A shoulder servo in a small robot's torso needs support at its inner face, next to the battery, which must also be stopped from rising. From the shaft axis in that face, x runs outward into the servo, y rearward, z up. Round the shaft stands a 12 mm collar, 1.3 mm high, and screw points lie at y = ±8, z = -28.5. Torso plates lie at y = -14.5 and 22.5, with holes at x = 2.3, z = -28.6 and 9.1; a top plate lies at z = 14.4, with a hole at x = 8.5, y = 4. The 112 g battery comes up from below; its flat shoulder leans 30 degrees from upright and passes x = -1.2 at z = -33.7, falling outward. Foam of 20 x 5 x 1.5 mm between them is to be squeezed by a third. Loads are 4.2 N in a handstand and 0.73 N m at stall; 20,000 a year.

Two jobs meet here, holding a servo and stopping a battery, and one folded strip of 1.2 mm aluminium 5052 does both. It is stamped in a progressive die.

The web lies on the servo's face, with a 12.2 mm hole for the collar and two screw holes. Flanges 6.3 mm wide meet the front and rear plates and carry M2 threads in the bare sheet; they have a third, spare pair of holes between the two that are used. All six holes end only 0.1 mm from the bend, and folding would pull them out of round if they were pierced in the flat strip. So the die pierces them from the side, with punches on slides, once the flanges are folded, and they are tapped after that. This takes a station of its own in the die. A top tab, 8 mm wide, has a collared thread for the top plate.

Below the screws the web turns into a lip that leans 30 degrees, parallel to the battery's shoulder and 1 mm from it. That squeezes the 1.5 mm foam by a third over its whole face. The lip is 21 mm wide and 6.5 mm long, just enough for the 20 x 5 mm pad.

The model, in FreeCAD:

```python
"""Left inner mount, in the torso's axes: the brief's datum lies at x = 13.5, y = -4, z = 68."""

import math
import FreeCAD as App
import Part
from FreeCAD import Vector

T = 1.2  # all sheet
BEND_R = 1.2  # inside every bend
BEND = T + BEND_R  # from a flange's outer face to where the flat begins
M2 = 2.0
CLEAR = 2.2
COLLAR_H = 0.8  # drawn round a tapped hole, so that the thread is one diameter long
FACE = 18.5  # from the servo's middle to its inner and outer faces; also from the torso's middle to its plates
SPAN = 23.5  # from the servo's middle to the face that the arm's bracket is screwed to
SCREW_Y = 8
FAR_X = 28.5
BOSS_D = 12
EAR = 20.5  # from that face out to the axis on which the arm swings sideways
SHOULDER_X = 76
SHOULDER_Y = -4
SHOULDER_Z = 68
SHOULDER_SERVO_X = SHOULDER_X - EAR - SPAN
TORSO_TOP = 82.4
MOUNT_SCREW_X, MOUNT_SCREW_Z, MOUNT_SPARE_Z, TOP_SCREW_X = 15.8, (39.4, 77.1), 58.2, 22
DOOR_Z = -3.5
CELL_D = 17.2
PACK_Z, PACK_FLANK = DOOR_Z + T + CELL_D / 2, 30  # its lowest cells' axes, and the lean of its shoulders
STOP_PAD, STOP_GAP, STOP_LIP = (20, 5, 1.5), 1, 6.5  # the door presses the pack's shoulders into foam on two lips, squeezing it by a third


def outline(corners):
    """A face through corners (x, y, radius)."""
    points, ends = [Vector(x, y, 0) for x, y, _ in corners], []
    for before, here, after, corner in zip(points[-1:] + points[:-1], points, points[1:] + points[:1], corners):
        u, v, radius = (before - here).normalize(), (after - here).normalize(), corner[2]
        half = u.getAngle(v) / 2
        back = radius / math.tan(half)
        crown = here + (u + v).normalize() * (radius / math.sin(half) - radius)
        ends.append((here + u * back, crown, here + v * back))
    edges = []
    for (start, crown, end), following in zip(ends, ends[1:] + ends[:1]):
        if (end - start).Length > 1e-6:
            edges.append(Part.Arc(start, crown, end).toShape())
        if (following[0] - end).Length > 1e-6:
            edges.append(Part.LineSegment(end, following[0]).toShape())
    return Part.Face(Part.Wire(edges))


def folded(line):
    """The section of a sheet bent along a line of corners; the sheet lies to the line's left, and bends that way."""
    points = [Vector(x, y, 0) for x, y in line]
    normals = [Vector(a.y - b.y, b.x - a.x, 0).normalize() for a, b in zip(points, points[1:])]
    near, far = [], []
    for p, n, m in zip(points, normals[:1] + normals, normals + normals[-1:]):
        q = p + (n + m) * (T / (1 + n.dot(m)))
        bent = n.cross(m).z > 1e-9
        near.append((p.x, p.y, BEND if bent else 0))
        far.append((q.x, q.y, BEND_R if bent else 0))
    return outline(near + far[::-1])


def folded_across(line, half_width):
    """A sheet bent along a line of corners (x, z), so far to either side of y = 0."""
    face = folded(line).rotated(Vector(0, 0, 0), Vector(1, 0, 0), 90)
    return face.translated(Vector(0, half_width, 0)).extrude(Vector(0, -2 * half_width, 0))


FAR_SCREWS = [(FAR_X, -SCREW_Y), (FAR_X, SCREW_Y)]


def stop_lip(along):
    """A point (x, z) on the face of the lip that lies over the pack's left shoulder, so far down from the inner mount's back."""
    c, s = math.cos(math.radians(PACK_FLANK)), math.sin(math.radians(PACK_FLANK))
    back = SHOULDER_SERVO_X - FACE - T
    root = PACK_Z + CELL_D + (CELL_D / 2 + STOP_GAP - (back - CELL_D / 2) * c) / s
    return back + along * s, root - along * c


def make_left_inner_mount():
    """A channel between the torso plates, in the torso's axes; flanges, top tab and lip fold toward the servo."""
    back, low, top = SHOULDER_SERVO_X - FACE - T, stop_lip(0)[1] + 0.7, TORSO_TOP - BEND
    tip, tab_tip = MOUNT_SCREW_X + 2.8, TOP_SCREW_X + 3

    channel = folded([(tip, FACE), (back, FACE), (back, -FACE), (tip, -FACE)])
    channel = channel.translated(Vector(0, 0, low)).extrude(Vector(0, 0, top - low))
    lip = folded_across([(back, low + 1), stop_lip(0), stop_lip(STOP_LIP)], STOP_PAD[0] / 2 + 0.5)
    tab = folded_across([(tab_tip, TORSO_TOP), (back, TORSO_TOP), (back, top - 1)], 4)
    mount = channel.multiFuse([lip, tab]).removeSplitter()

    # the corners of the flanges and of the tab: edges as long as the sheet is thick
    corners = [
        e for e in mount.Edges
        if abs(e.Length - T) < 1e-3 and min(abs(e.CenterOfMass.x - tip), abs(e.CenterOfMass.x - tab_tip)) < 1e-3
    ]
    mount = mount.makeFillet(1.5, corners)

    along_x, along_y = Vector(1, 0, 0), Vector(0, 1, 0)
    holes = [Part.makeCylinder(BOSS_D / 2 + 0.1, T + 2, Vector(back - 1, SHOULDER_Y, SHOULDER_Z), along_x)]
    for x, y in FAR_SCREWS:
        holes.append(Part.makeCylinder(CLEAR / 2, T + 2, Vector(back - 1, SHOULDER_Y + y, SHOULDER_Z - x), along_x))
    # too near the bend for collars: three threads, which strip at 590 N and carry 20; pierced and tapped after folding
    for z in (*MOUNT_SCREW_Z, MOUNT_SPARE_Z):
        holes.append(Part.makeCylinder(M2 / 2, 2 * FACE + 2, Vector(MOUNT_SCREW_X, -FACE - 1, z), along_y))
    mount = mount.cut(holes)

    collar_foot = Vector(TOP_SCREW_X, 0, TORSO_TOP - T - COLLAR_H)
    mount = mount.fuse(Part.makeCylinder((M2 + T) / 2, COLLAR_H, collar_foot))
    mount = mount.cut(Part.makeCylinder(M2 / 2, T + COLLAR_H + 2, collar_foot - Vector(0, 0, 1)))
    return mount.removeSplitter()


result = make_left_inner_mount()
Part.show(result)
```
